- Carries and turns the two drive wheels of a small floor toy.
- Datum: mid-length, x along the axle.
- Two plain plastic bearings, 2.65 mm bore, at 8.4 to 10.2 mm either side, split at the axle's centreline so that it is laid in.
- Face gear: 2.44 mm bore, pressed on from the +x end. Its toothed face must come to rest at exactly x = 3.2 mm; its hub reaches 8.35 mm.
- Wheels: blind press bores of 1.94 mm, from 10.55 to 15.4 mm either side.
- An upright shaft with a 3.5 mm head ends 3.4 mm above the axle at x = 0.
- Worst torque 72 mN m, possibly all through one wheel. Worst wheel load 22 N, acting 13.7 mm out.
- 180 rpm, indoors, some dust.
- 100,000 a year.

The face gear has to pass over the wheel's seat without scraping it, so the axle needs two diameters: 2.5 mm through gear and bearings, and 2.0 mm at the ends. Each change is a short cone just outside the bearing.

Pressing alone won't place the gear at 3.2 mm within mesh tolerance, so a collar 4 mm across and 1 mm thick ends exactly there as a stop. Its rim stays 1.4 mm lower than the upright shaft's head. The total length is 30.8 mm, so both wheels bottom on the ends.

A collar twice the end diameter would turn most of a bar into swarf. Heading raises it from wire, and C10C is soft enough to form that way. Nickel plating keeps off rust.

The thin ends decide strength. 22 N × 3.1 mm = 68 N mm bends a 2 mm section to 87 MPa, and 72 N mm twists it to 46 MPa, both modest for this steel.

Smooth seats wouldn't keep hold of that torque. A polypropylene wheel hub 4.6 mm across, pressed on with 0.06 mm of interference, grips at some 20 MPa when new: 0.2 × 20 MPa × π × (2 mm)² × 4.85 mm / 2 = 122 N mm. Creep leaves about a third, 40 N mm against 72. So each seat has a straight knurl of 24 sharp ridges, 0.05 mm high: 2.1 mm across at 11 to 15 mm either side for the wheels, which the gear's 2.44 mm bore still clears, and 2.6 mm across at x = 4 to 8 mm for the gear, which carries the same torque.

In a wheel the ridges' flanks offer 24 × 0.05 mm × 4 mm = 4.8 mm², 1 mm from the axis. Without any help from friction, 72 N mm presses on them with 15 MPa, and polypropylene yields at about 30. The gear's ridges lie 1.25 mm out and bear 12 MPa, in stronger acetal. The knurls are rolled after heading and before plating. That sinks the metal between the ridges by just under 0.02 mm, which raises the nominal stresses in the thin ends by 6% at most.

CAD program (CadQuery, mm):

```python
"""Drive axle. Along z from its middle."""

import cadquery as cq

SHAFT_D = 2
END_WALL, STEP_CONE = 1, 0.4  # a pressed hub is closed, and stops on its shaft's end; the length of a shaft's step
CROWN_ROOT = 3.2
WHEEL_X = 11
WHEEL_W = 5.4
AXLE_BEARING_X = (8.4, 10.2)
AXLE_D, AXLE_COLLAR, AXLE_HALF = 2.5, (4, 1), WHEEL_X + WHEEL_W - END_WALL  # the crown stops on the collar
SHAFT_LEAD = 0.25
KNURL_RIDGES, KNURL_H = 24, 0.05
KNURLS = [(SHAFT_D, 11, 15), (SHAFT_D, -15, -11), (AXLE_D, 4, 8)]  # seat's diameter, from and to: two wheels and the face gear


def axle_end(way):
    """(place, radius) from a bearing to the tip. The wheel's seat there, with its knurl, is thinner than the face gear's bore."""
    step, r = AXLE_BEARING_X[1], SHAFT_D / 2
    return [(way * x, at) for x, at in ((step, AXLE_D / 2), (step + STEP_CONE, r), (AXLE_HALF - SHAFT_LEAD, r), (AXLE_HALF, r - SHAFT_LEAD), (AXLE_HALF, 0))]


def axle_outline():
    across, thick = AXLE_COLLAR
    collar = [(CROWN_ROOT - thick, AXLE_D / 2), (CROWN_ROOT - thick, across / 2), (CROWN_ROOT, across / 2), (CROWN_ROOT, AXLE_D / 2)]
    return [*axle_end(-1)[::-1], *collar, *axle_end(1)]


axle = cq.Workplane("ZX").polyline(axle_outline()).close().revolve(360, (0, 0, 0), (1, 0, 0))
for d, start, end in KNURLS:  # sharp ridges, rooted in the seat, that bite into the hub
    ridges = (
        cq.Sketch()
        .parray(d / 2, 0, 360, KNURL_RIDGES)
        .polygon([(KNURL_H, 0), (-KNURL_H, 2 * KNURL_H), (-KNURL_H, -2 * KNURL_H), (KNURL_H, 0)])
    )
    axle = axle.union(cq.Workplane("XY", origin=(0, 0, start)).placeSketch(ridges).extrude(end - start))

result = axle
```
